This cover closes the front of the cast housing that pans and tilts a robot's camera head, outdoors in driven rain. All sizes start where the pan and tilt axes cross. The housing's joint face leans back by 10 degrees from a line 62 mm ahead and 145 below; its sides stand at ±88 with 10 mm bevels, and its top at +48. A foam gasket, 2 mm thick, is to be squeezed to 1.3. M4 threads, which run level and not square to the joint face, lie at x ±68, 128 below, and at x ±76, 29 above. Inside, a motor reaches 61 mm ahead up to 35 below the axis. When the head tilts 40 degrees down, its flat underside passes 65 mm from the tilt axis. The front carries a label of 92 × 48 mm. We build 150 a year.

The cover has to carry on the housing's bevelled shape, clear the motor, and keep out of the head's way. An upright front 72 mm ahead clears the motor but not the head: carried up to +48, its corner would stand 72 sin 40° + 48 cos 40° = 83 mm toward an underside that passes at 65. From 48 below the axis, the front therefore leans back to 40 mm ahead at the top, which brings the corner to 62 before rounding.

That hollow form, with 3 mm walls and corner bosses, suits investment casting in A356 at 150 a year; afterwards only the screw holes are drilled. Pads 7 mm across round the screws reach through the gasket to the housing. They set its squeeze, however hard the screws are driven. Pockets of 8.5 mm sink the screw heads, and a recess 0.6 mm deep locates the label. The recess measures 93 × 49 mm, because one of 92 × 48 mm like the label itself would leave no play for the spread of the castings.

The model, in build123d:

```python
"""Pan front cover."""

from functools import cache
from math import cos, radians, sin, tan
from typing import NamedTuple
from build123d import *

SIDES = (-1, 1)
DOWN = (Align.CENTER, Align.CENTER, Align.MAX)
CUT = Mode.SUBTRACT
HOUSING_SEAL = (2, 1.3)
PAN_Y = 42
TILT_Z = 790
PAN_HALF = 88
PAN_CHAMFER = 10
PAN_COVER_WALL = 3
PAN_FRONT, PAN_REAR, PAN_BOTTOM, PAN_TOP = -72, 61, -145, 48
PAN_OUTLINE = [(PAN_FRONT, PAN_BOTTOM, 12), (PAN_REAR, PAN_BOTTOM, 12), (PAN_REAR, PAN_TOP, 38), (-40, PAN_TOP, 25), (PAN_FRONT, -48, 25)]
FRONT_SEAM = -62
SEAM_LEAN = 10
JOINT_GAP = HOUSING_SEAL[1]
STOP_PAD_D = 7
PAN_RAILS = [(s * x, z) for s in SIDES for x, z in ((68, -128), (76, 29))]
PAN_LABEL, HEAD_POCKET = (92, 48, -92), 8.5
LABEL_PLAY = 1  # the recess is this much larger than the label, for the spread of the castings
CLEARANCE = {2: 2.4, 3: 3.4, 4: 4.5, 5: 5.5, 6: 6.6, 8: 9}
CAP, BUTTON, SUNK, HEX, GRUB = "ISO4762", "ISO7380", "ISO10642", "ISO4017", "ISO4026"
HEADS = {  # across, high, key
    CAP: {2: (3.8, 2, 1.5), 3: (5.5, 3, 2.5), 4: (7, 4, 3), 5: (8.5, 5, 4), 6: (10, 6, 5), 8: (13, 8, 6)},
    BUTTON: {3: (5.7, 1.65, 2), 4: (7.6, 2.2, 2.5), 5: (9.5, 2.75, 3), 6: (10.5, 3.3, 4)},
    SUNK: {3: (6.72, 1.86, 2), 4: (8.96, 2.48, 2.5), 5: (11.2, 3.1, 3), 6: (13.44, 3.72, 4)},
    HEX: {8: (13, 5.3, 0)},
    GRUB: {3: (0, 0, 1.5), 5: (0, 0, 2.5)},
}


def facing(point, way, x_dir=None):
    """A place at `point` whose z axis looks along `way`."""
    return Location(Plane(point, x_dir or ((0, 1, 0) if abs(way[0]) > 0.9 else (1, 0, 0)), way))


def rod(d, z0, z1, mode=Mode.ADD):
    with Locations((0, 0, (z0 + z1) / 2)):
        return Cylinder(d / 2, abs(z1 - z0), mode=mode)


def rounded_polygon(corners):
    """A sketch through corners (x, y, radius)."""
    if sum(a[0] * b[1] - a[1] * b[0] for a, b in zip(corners, corners[1:] + corners[:1])) < 0:
        corners = corners[::-1]
    with BuildSketch(mode=Mode.PRIVATE) as outline:
        Polygon(*[c[:2] for c in corners], align=None)
        for x, y, r in corners:
            if r:
                fillet(outline.vertices().sort_by_distance((x, y, 0))[0], r)
    return outline.sketch


class Screws(NamedTuple):
    """A set of like screws: the seats of their heads, repeated in each frame."""

    standard: str
    d: float
    length: float
    seats: list
    frames: tuple = (Pos(),)

    @property
    def places(self):
        return [frame * seat for frame in self.frames for seat in self.seats]

    def seen_from(self, frame):
        """The same screws in the coordinates of a piece that stands at `frame`."""
        return self._replace(seats=[frame.inverse() * place for place in self.places], frames=(Pos(),))


def clear_for(screws, depth=None, sunk=0, start=0):
    """Clearance holes under the heads, with countersinks, or with counterbores `sunk` deep."""
    across, high, _ = HEADS[screws.standard][screws.d]
    with Locations(*screws.seats):
        rod(CLEARANCE[screws.d], 0.5 - start, -(depth or screws.length), CUT)
        if screws.standard == SUNK and not start:
            Cone(screws.d / 2, across / 2, high, align=DOWN, mode=CUT)
        if sunk:
            rod(round(across + 1), 0, sunk, CUT)


X = (1, 0, 0)
Y = (0, 1, 0)
FRONT = (0, -1, 0)
TURRET = Pos(0, PAN_Y, TILT_Z)
SEAM_PLANE = Plane((0, FRONT_SEAM, PAN_BOTTOM), X, (0, -cos(radians(SEAM_LEAN)), sin(radians(SEAM_LEAN))))
FRONT_COVER_SCREWS = Screws(CAP, 4, 16, [facing((x, FRONT_SEAM + (z - PAN_BOTTOM) * tan(radians(SEAM_LEAN)) - 8, z), FRONT) for x, z in PAN_RAILS], [TURRET])


def along_y(section, y0, y1, mode=Mode.ADD):
    """Extrudes a sketch drawn in (x, z) from y0 to y1."""
    return extrude(Plane.XZ.offset(-y0) * section, amount=y1 - y0, dir=Y, mode=mode)


def rectangle(u0, u1, v0, v1, r=0):
    return rounded_polygon([(u0, v0, r), (u1, v0, r), (u1, v1, r), (u0, v1, r)])


def symmetric(half):
    """A sketch through the corners (x, y, radius) of its right half and their mirror images."""
    return rounded_polygon(half + [(-x, y, r) for x, y, r in half[::-1]])


@cache
def pan_body(inset):
    """Housing and both covers as one solid, or the room inside them."""
    with BuildPart(mode=Mode.PRIVATE) as body:
        with BuildSketch(Plane.YZ):
            add(rounded_polygon(PAN_OUTLINE))
            if inset:
                offset(amount=-inset)
        extrude(amount=PAN_HALF - inset, both=True)
        chamfer([e for f in body.faces().filter_by(Axis.X) for e in f.edges()], PAN_CHAMFER - 0.6 * inset)
    return body.part


def stop_pads(screws, seam):
    """Pads round the screws reach through the gasket to the housing, and set its squeeze"""
    with BuildPart(mode=Mode.PRIVATE) as pads:
        with Locations(*screws.seats):
            rod(STOP_PAD_D, -2, -12)
        split(bisect_by=seam)
    return pads.part


def pan_cover(seam, screws):
    with BuildPart() as cover:
        add(pan_body(0))
        add(pan_body(PAN_COVER_WALL), mode=CUT)
        with BuildPart():  # corner bosses
            along_y(rectangle(-PAN_HALF, PAN_HALF, PAN_BOTTOM, PAN_TOP), PAN_FRONT, PAN_REAR)
            (low_x, low_z), (top_x, top_z) = PAN_RAILS[2:]
            room = [(low_x - 7, PAN_BOTTOM, 0), (low_x - 7, low_z + 7, 7), (PAN_HALF, low_z + 7, 0), (PAN_HALF, top_z - 7, 0), (top_x - 7, top_z - 7, 7), (top_x - 7, PAN_TOP, 0)]
            along_y(symmetric(room), PAN_FRONT, PAN_REAR, CUT)
            add(pan_body(0), mode=Mode.INTERSECT)
        split(bisect_by=seam.offset(JOINT_GAP))
        add(stop_pads(screws, seam))
        with Locations(*screws.seats):
            rod(HEAD_POCKET, 0, 20, CUT)
    return cover.part


def pan_front_casting():
    width, height, z = PAN_LABEL
    with BuildPart() as cover:
        add(pan_cover(SEAM_PLANE, FRONT_COVER_SCREWS))
        along_y(rectangle(-(width + LABEL_PLAY) / 2, (width + LABEL_PLAY) / 2, z - (height + LABEL_PLAY) / 2, z + (height + LABEL_PLAY) / 2, 3), PAN_FRONT, PAN_FRONT + 0.6, CUT)
    return cover.part


casting = pan_front_casting()
screws = FRONT_COVER_SCREWS

with BuildPart() as cover:
    add(casting)
    clear_for(screws)

result = cover.part
```
